This tube is the body of a drop-out fuse holder for 12 kV lines. An arc of up to 6.3 kA burns inside it when a link blows, and the gas leaves at the bottom. Heights are mm from the lower end.
- Liner: vulcanised fibre, 19.9 mm outside, 292.5 mm long, from end to end.
- Lower fitting: 25 mm bore, heights 3 to 32. Two 4 mm pegs point inward at 22, their ends 23.1 mm apart.
- Upper fitting: 25 mm bore, from 262 to a ledge at 293. Two 3 mm rivets cross it at 269.5, each 13.3 mm from the tube's axis.
- Neither fitting may slide further on.
- The length between them must insulate 12 kV until the holder has dropped.
- A 150 N hookstick pull bends the tube with up to 5 N·m.
- 20,000 a year, for sun, rain and -40 to +45 °C.

Gas pressure from inside and 12 kV from end to end both point to glass fibre in epoxy. I wind the cloth straight onto the liner. The liner then serves as the mandrel and is backed over its whole length, and part of the cloth's fibres run round the tube, the way the pressure pulls.

Over the 230 mm between the fittings the tube is 28 mm outside, a wall of 4 mm. Whether that stands 6.3 kA is still to be tested.

Both ends are turned down to 24.9 mm, which leaves 0.1 mm for glue in the 25 mm bores. The shoulders at 32 and 262 mm stop the fittings. Each end has a groove 4.15 mm wide and 23.1 mm in diameter. The pegs end in the lower one, and the rivets lie 0.65 mm deep in the upper one, so the fittings don't hang on glue alone. As the grooves run all round, a lathe cuts them.

The wall under a groove is 1.55 mm. Bending there gives 5,000 / 530 = 9 MPa. Paint keeps the sun off the epoxy.

The model, in OpenSCAD:

```openscad
// Fuse tube.

$fn = 96;

BOND = 0.1;  // glue line, on the diameter
TUBE_D = 28;
SPIGOT_D = 25;
LINER_D = 20;
LOWER_FERRULE_Z = [3, 32];
PEG_Z = 22;
UPPER_FERRULE_Z = 262;
SOCKET_L = 33;
NECK_FLANGE = 2;
GROOVE_D = 23.1;
GROOVE_W = 4.15;
SPIGOT_L = SOCKET_L - NECK_FLANGE - 0.5;
TUBE_L = UPPER_FERRULE_Z + SPIGOT_L;
RIVET_D = 3;
CROSS_Z = 7.5;
CHAMFER = 0.5;

// Half section of the spigots, chamfered at both ends
module spigot_profile() {
    r = SPIGOT_D / 2 - BOND / 2;
    polygon([
        [LINER_D / 2, 0],
        [r - CHAMFER, 0],
        [r, CHAMFER],
        [r, TUBE_L - CHAMFER],
        [r - CHAMFER, TUBE_L],
        [LINER_D / 2, TUBE_L]
    ]);
}

module tube() {
    rotate_extrude()
        difference() {
            union() {
                spigot_profile();
                translate([LINER_D / 2, LOWER_FERRULE_Z[1]])
                    square([(TUBE_D - LINER_D) / 2, UPPER_FERRULE_Z - LOWER_FERRULE_Z[1]]);
            }
            // grooves for the pegs and the cross rivets
            for (z = [PEG_Z, UPPER_FERRULE_Z + CROSS_Z])
                translate([GROOVE_D / 2, z - GROOVE_W / 2])
                    square([RIVET_D, GROOVE_W]);
        }
}

tube();
```
